Design the catch that lets 40 mm table tennis balls rise in a launcher's feed tube but not fall back when the feeder rests. It swings on a 4 mm steel pin; from that pin, the upright ball way's axis is 31 mm to the left and its bore is 43 mm, a fixed 3 mm peg stands 11 mm away at 60° below the horizontal to the right, and a 5 mm compression spring, 4.3 mm inside, pushes left along a line 11.5 mm above, its moving end 4 mm left of the pin at rest. The room is 6 mm deep and reaches 12 mm left, 16 mm right (10 mm higher up, beside the spring), 24 mm up and 17 mm down, with the ball way open beside it. Up to 18 balls, 0.5 N, rest on the catch; it works dry and indoors, up to 96 times a minute, and 3,000 are needed a year.

A rising ball must push the tip aside, and a falling one must lock it. I put the tip 18 mm left of the pin and 11.5 mm up. A ball that settles on it then turns the pawl further into the bore, against a stop, so the spring only has to return it.

The fixed peg makes both stops. It runs in a curved slot in the pawl's rim, which allows 36° of swing. At the far end the tip has left the 43 mm bore, so the ball passes freely.

Acetal slides dry on the steel pin, and one moulding gives the slot, the rounded tip and the spring's nib together. The nib is only 2.5 mm thick, so its root is 3.9 mm across the corners and enters the spring. If it were as thick as the body, its root would be 3 x 4 mm and 5 mm across the corners, 0.7 mm more than the spring's inside. The body is 4 mm thick. Only the hub is wider, 5.4 mm, which leaves 0.3 mm on each side in the 6 mm room and keeps the tip from rubbing, provided that the bore is close. 0.5 N alone would allow a loose one, but in a 4.3 mm bore the pawl could lean 3°, and the tip would then stray 1.2 mm sideways and rub on the room's wall, 1 mm away. The bore is therefore 4.1 mm, which still turns freely on the pin and holds the tip within 0.7 mm: 0.4 mm from the lean and 0.3 mm from the hub's play between the walls.

CAD program (FreeCAD, mm):

```python
"""Pawl, drawn from the side: the pin is at the origin, x runs to the right and y up.

PAWL_AT is the pin's place in the launcher, where x counts from the ball way's axis; PAWL_SPRING is the x of the spring's two ends there.
"""

import math
import FreeCAD as App
import Part
from FreeCAD import Vector

TRACK_GAP = 3  # half the depth of the pawl's room
END_PLAY = 0.3
PIN_D = 3
PAWL_AT = (31, 214)
PAWL_TIP = (-18, 11.5)  # from the pivot; a ball that falls back presses the pawl onto its stop
PAWL_T = 4
PAWL_NIB_T = 2.5  # thinner than the body, so that the nib enters the spring
PAWL_SWING = 36
PAWL_PEG_R = 11
PAWL_RIM_R = PAWL_PEG_R + 4
PAWL_PEG_ANGLE = -60
PAWL_SPRING = (27, 47)


def polar(radius, angle, centre=(0, 0)):
    return Vector(centre[0] + radius * math.cos(math.radians(angle)), centre[1] + radius * math.sin(math.radians(angle)), 0)


def prism(wire, t):
    """The wire's face as a plate of thickness t, centred on z = 0."""
    return Part.Face(wire).translated(Vector(0, 0, -t / 2)).extrude(Vector(0, 0, t))


def outline(corners, t):
    """A plate through corners (x, y)."""
    points = [Vector(x, y, 0) for x, y in corners]
    return prism(Part.makePolygon(points + points[:1]), t)


def disc(d, t, centre=(0, 0)):
    return Part.makeCylinder(d / 2, t, Vector(centre[0], centre[1], -t / 2))


def sector(r0, r1, a0, a1, t):
    middle = (a0 + a1) / 2
    return prism(Part.Wire([
        Part.Arc(polar(r1, a0), polar(r1, middle), polar(r1, a1)).toShape(),
        Part.LineSegment(polar(r1, a1), polar(r0, a1)).toShape(),
        Part.Arc(polar(r0, a1), polar(r0, middle), polar(r0, a0)).toShape(),
        Part.LineSegment(polar(r0, a0), polar(r1, a0)).toShape(),
    ]), t)


def arc_slot(r, a0, a1, width, t):
    """A slot with round ends, centred on the arc of radius r."""
    middle = (a0 + a1) / 2
    r0, r1 = r - width / 2, r + width / 2
    start = polar(width / 2, a0 - 90, polar(r, a0))
    end = polar(width / 2, a1 + 90, polar(r, a1))
    return prism(Part.Wire([
        Part.Arc(polar(r1, a0), polar(r1, middle), polar(r1, a1)).toShape(),
        Part.Arc(polar(r1, a1), end, polar(r0, a1)).toShape(),
        Part.Arc(polar(r0, a1), polar(r0, middle), polar(r0, a0)).toShape(),
        Part.Arc(polar(r0, a0), start, polar(r1, a0)).toShape(),
    ]), t)


back, (x, y), spare = PAWL_SPRING[0] - PAWL_AT[0], PAWL_TIP, math.degrees((END_PLAY - 0.02) / PAWL_PEG_R)
nib = outline([(back - 1, y - 1.5), (back, y - 1.5), (back + 2, y - 1), (back + 2, y + 1), (back, y + 1.5), (back - 1, y + 1.5)], PAWL_NIB_T)

arm = outline([(-3, -4), (2, 4), (back, y - 3.5), (back, y + 3.5), (x, y + 1.4), (x - 0.9, y - 1.1)], PAWL_T)
corner = Vector(back, y + 3.5, 0)
arm = arm.makeFillet(1, [e for e in arm.Edges if e.CenterOfMass.distanceToPoint(corner) < 0.01])

pawl = arm.fuse([
    disc(3, PAWL_T, PAWL_TIP),
    disc(11, PAWL_T),
    sector(4, PAWL_RIM_R, PAWL_PEG_ANGLE - 20, PAWL_PEG_ANGLE + PAWL_SWING + 30, PAWL_T),
]).removeSplitter()
pawl = pawl.cut(arc_slot(PAWL_PEG_R, PAWL_PEG_ANGLE + spare, PAWL_PEG_ANGLE + PAWL_SWING - spare, PIN_D + 2 * END_PLAY, 2 * TRACK_GAP))
pawl = pawl.fuse([nib, disc(8, 2 * (TRACK_GAP - END_PLAY))]).removeSplitter()
pawl = pawl.cut(disc(4.1, 2 * TRACK_GAP))  # close, so that the pawl can't lean until its tip rubs

result = pawl.removeSplitter()
Part.show(result)
```
